- Front end of a servo motor: it bolts to the machine and carries the main bearing. Depths run rearward from the mounting face, on the shaft axis.
- Machine: 80 square, R7 corners, four 6.6 holes on a 90 circle, pilot 70 h7 standing 3 forward.
- Bearing 20 × 47 × 14 from depth 7, kept by a 47 × 1.75 bore circlip behind it. Shaft seal 20 × 35 × 7 with its back at 4.6. Between seal and bearing a 20 × 1.2 shaft circlip turns with the shaft and sweeps a 27 circle; it goes on from the front.
- Housing: bore 74 H7, starting at depth 9, sealed by an O-ring of 1.5 cord. Outside it is 80 square, with its corners notched to 26 from the centre lines to clear the M6 heads.
- Four M4 tie screws at 35.3 and 21 from the centre lines; heads 7 wide and 4 high, below the mounting face.
- Live windings begin at depth 28 at radius 27, and at 26.8 at radius 32; keep 2 clear.
- Bearing load 515 N across, 210 N along. Motor torque 7.17 N m.
- Oil mist outside. 10,000 a year.

The piece joins a square plate, a pilot and a deep bearing hub, so at 10,000 a year it is die cast in A380. Only the fits, their faces and the screw holes are machined, with about 0.5 mm of stock on the turned surfaces.

- The 47 mm seat has a shoulder in front and a 49.5 mm circlip groove behind, so it takes thrust both ways. The hub keeps about 2.6 mm of wall outside the groove and ends at depth 25.5, 2.5 mm short of the windings.
- A ring-shaped recess in the front leaves a 2.7 mm web. Four ribs, 5 mm wide, tie the pilot to the seal's ring across it.
- The tie screws sit in open pockets 4.5 mm deep. Their heads stay 0.5 mm below the mounting face, with 4.5 mm of metal under them.
- The spigot's O-ring groove is 1.2 mm deep, which squeezes the 1.5 mm cord by a fifth.

The part in CadQuery (millimetres):

```python
"""Front flange."""

import cadquery as cq
from math import cos, radians, sin, tan

FRAME = 80  # standard 80 mm servo flange: 4 x 6.6 on a 90 circle, pilot 70 h7 x 3
FRAME_CORNER = 7
FLANGE_T = 9
BOLT_CIRCLE, BOLT_HOLE = 90, 6.6
PILOT_D, PILOT_H = 70, 3
RECESS_R = (20, 32.8)
RECESS_FLOOR, RIB_TOP, RIB_W = 2.5, -0.5, 5
TIE_AT = (35.3, 21)
TIE_HOLE = 4.5
TIE_POCKET = 8
TIE_SEAT = 4.5
SEAL_D = 35
SEAL_FLOOR = 4.6
LIP_D = 31
FRONT_BEARING, FRONT_BEARING_Z = (20, 47, 14), 7  # 6204
BORE_CLIP_D = 49.5
BORE_CLIP_SLOT = 1.85
FRONT_HUB_END, WEB_BACK, CORNER_DEPTH = 25.5, 5.2, 5
SPIGOT_L, SPIGOT_PLAY = 5, 0.03
RING_GROOVE_W = 2.1
RING_GROOVE_DEPTH = 1.2
RING_LAND = 1.4
SKIN = 0.5  # machining stock on the castings
LEAD_IN = 0.5
HOUSING_NOTCH = 26
FRONT_BORE = 74


def turned(point, angle):
    x, y = point
    return x * cos(radians(angle)) - y * sin(radians(angle)), x * sin(radians(angle)) + y * cos(radians(angle))


def polar(radius, angle):
    return turned((radius, 0), angle)


TIES = [turned(TIE_AT, 90 * k) for k in range(4)]
BOLTS = [polar(BOLT_CIRCLE / 2, 45 + 90 * k) for k in range(4)]


def outline(points):
    """A sketch of a polygon; a third number rounds that corner."""
    sketch = cq.Sketch().polygon([p[:2] for p in [*points, points[0]]])
    for x, y, radius in [p for p in points if len(p) > 2]:
        sketch = sketch.reset().vertices(cq.selectors.NearestToPointSelector((x, y, 0))).fillet(radius)
    return sketch.reset()


def at_z(z):
    return cq.Workplane("XY", origin=(0, 0, z))


def about_z(body, angle):
    return body.rotate((0, 0, 0), (0, 0, 1), angle)


def lathe(profile):
    return cq.Workplane("XZ").placeSketch(outline(profile)).revolve(360, (0, 0, 0), (0, 1, 0))


def rounds(z, places, diameter, length, taper=0):
    """Pins, bosses or holes from a plane."""
    return at_z(z).pushPoints(places).circle(diameter / 2).extrude(length, taper=taper)


def spigot(diameter, root):
    """The turned outline of a spigot with its O-ring groove, from the root to the tip."""
    r, floor = (diameter - SPIGOT_PLAY) / 2, diameter / 2 - RING_GROOVE_DEPTH
    steps = [(r, 0), (r, RING_LAND), (floor, RING_LAND), (floor, RING_LAND + RING_GROOVE_W), (r, RING_LAND + RING_GROOVE_W), (r, SPIGOT_L - LEAD_IN), (r - LEAD_IN, SPIGOT_L)]
    return [(radius, root + z) for radius, z in steps]


def corner_pocket(bore, inset=0):
    """Outline of a pocket that cores out the flange's back near a corner; it lies under the housing."""
    edge, ledge = FRAME / 2 - 1.4, HOUSING_NOTCH - 0.6
    return (
        cq.Sketch()
        .push([((14 + ledge) / 2, (14 + edge) / 2)])
        .rect(ledge - 14 - 2 * inset, edge - 14 - 2 * inset)
        .reset()
        .circle(bore / 2 + 0.7 + inset, mode="s")
        .reset()
        .vertices()
        .fillet(0.8 - inset)
        .reset()
    )


def flange_casting():
    parting, spigot_end, seat_r = FLANGE_T + SKIN, FLANGE_T + SPIGOT_L, FRONT_BEARING[1] / 2

    recess = lathe([(RECESS_R[0] - 0.1, -PILOT_H - 1), (RECESS_R[0] + 0.7, RECESS_FLOOR, 1.5), (RECESS_R[1] - 0.7, RECESS_FLOOR, 1.5), (RECESS_R[1] + 0.1, -PILOT_H - 1)])
    rib = cq.Workplane("XZ").placeSketch(
        outline([(-RIB_W / 2, RIB_TOP, 1), (RIB_W / 2, RIB_TOP, 1), (RIB_W / 2 + 0.8, RECESS_FLOOR + 1), (-RIB_W / 2 - 0.8, RECESS_FLOOR + 1)])
    ).extrude(FRAME / 2, both=True)
    for angle in (45, 135):
        recess = recess.cut(about_z(rib, angle))

    plate = cq.Sketch().rect(FRAME, FRAME).vertices().fillet(FRAME_CORNER).reset()
    casting = (
        at_z(parting)
        .placeSketch(plate)
        .extrude(-FLANGE_T - 2 * SKIN, taper=1.5)
        .union(lathe([(0, -PILOT_H), (PILOT_D / 2 + 0.4, -PILOT_H), (PILOT_D / 2 + 0.6, 0), (FRONT_BORE / 2 + 0.6, parting), (FRONT_BORE / 2 + 0.4, spigot_end), (0, spigot_end)]))
        .cut(lathe([(0, WEB_BACK), (33.9, WEB_BACK, 1), (34.4, spigot_end), (0, spigot_end)]))
        .union(lathe([(0, WEB_BACK - 1), (29.5, WEB_BACK - 1), (29.5, WEB_BACK), (28, WEB_BACK, 1.2), (27.2, FRONT_HUB_END), (0, FRONT_HUB_END)]))
        .cut(recess)
        .cut(lathe([(0, -PILOT_H), (SEAL_D / 2 - 0.3, -PILOT_H), (SEAL_D / 2 - 0.8, SEAL_FLOOR - SKIN), (LIP_D / 2 - 0.3, SEAL_FLOOR - SKIN), (LIP_D / 2 - SKIN, FRONT_BEARING_Z + SKIN),
                    (seat_r - 1, FRONT_BEARING_Z + SKIN), (seat_r - 0.3, FRONT_HUB_END), (0, FRONT_HUB_END)]))
    )

    x, y = TIE_AT
    pocket = [(x - TIE_POCKET / 2, y - TIE_POCKET / 2, TIE_POCKET / 2 - 0.1), (FRAME / 2 + 2, y - TIE_POCKET / 2), (FRAME / 2 + 2, y + TIE_POCKET / 2), (x - TIE_POCKET / 2, y + TIE_POCKET / 2, TIE_POCKET / 2 - 0.1)]
    tie_pocket = at_z(TIE_SEAT).placeSketch(outline(pocket)).extrude(-TIE_SEAT - SKIN, taper=-3)
    draft = CORNER_DEPTH * tan(radians(3))
    core = (
        at_z(parting)
        .placeSketch(corner_pocket(FRONT_BORE), corner_pocket(FRONT_BORE, draft).moved(cq.Location(cq.Vector(0, 0, -CORNER_DEPTH))))
        .loft()
    )
    for quarter in range(4):
        casting = casting.cut(about_z(tie_pocket, 90 * quarter)).cut(about_z(core, 90 * quarter))

    return casting.cut(rounds(-SKIN, BOLTS, BOLT_HOLE - 0.3, FLANGE_T + 2 * SKIN, taper=3))


def flange_front_cut():
    """What the lathe takes off the front: face and pilot, then the seal's bore."""
    face = [(PILOT_D / 2 - 0.4, -PILOT_H), (PILOT_D / 2, -PILOT_H + 0.4), (PILOT_D / 2, 0), (FRAME, 0), (FRAME, -PILOT_H)]
    bore = [(SEAL_D / 2 + 0.6, -PILOT_H), (SEAL_D / 2, -PILOT_H + 0.6), (SEAL_D / 2, SEAL_FLOOR), (LIP_D / 2, SEAL_FLOOR), (LIP_D / 2, FRONT_BEARING_Z + 1), (0, FRONT_BEARING_Z + 1), (0, -PILOT_H)]
    return face, bore


seat_r, clip_z = FRONT_BEARING[1] / 2, FRONT_BEARING_Z + FRONT_BEARING[2]
flange = flange_casting()
for profile in flange_front_cut():
    flange = flange.cut(lathe(profile))
flange = (
    flange
    .cut(lathe([(FRAME, FLANGE_T), *spigot(FRONT_BORE, FLANGE_T), (FRAME, FLANGE_T + SPIGOT_L)]))
    .cut(lathe([(0, FRONT_BEARING_Z), (seat_r, FRONT_BEARING_Z), (seat_r, clip_z), (BORE_CLIP_D / 2, clip_z), (BORE_CLIP_D / 2, clip_z + BORE_CLIP_SLOT), (seat_r, clip_z + BORE_CLIP_SLOT),
                (seat_r, FRONT_HUB_END - LEAD_IN), (seat_r + LEAD_IN, FRONT_HUB_END), (0, FRONT_HUB_END)]))
    .cut(rounds(0, BOLTS, BOLT_HOLE, FLANGE_T))
    .cut(rounds(0, TIES, TIE_HOLE, FLANGE_T))
)

result = flange
```
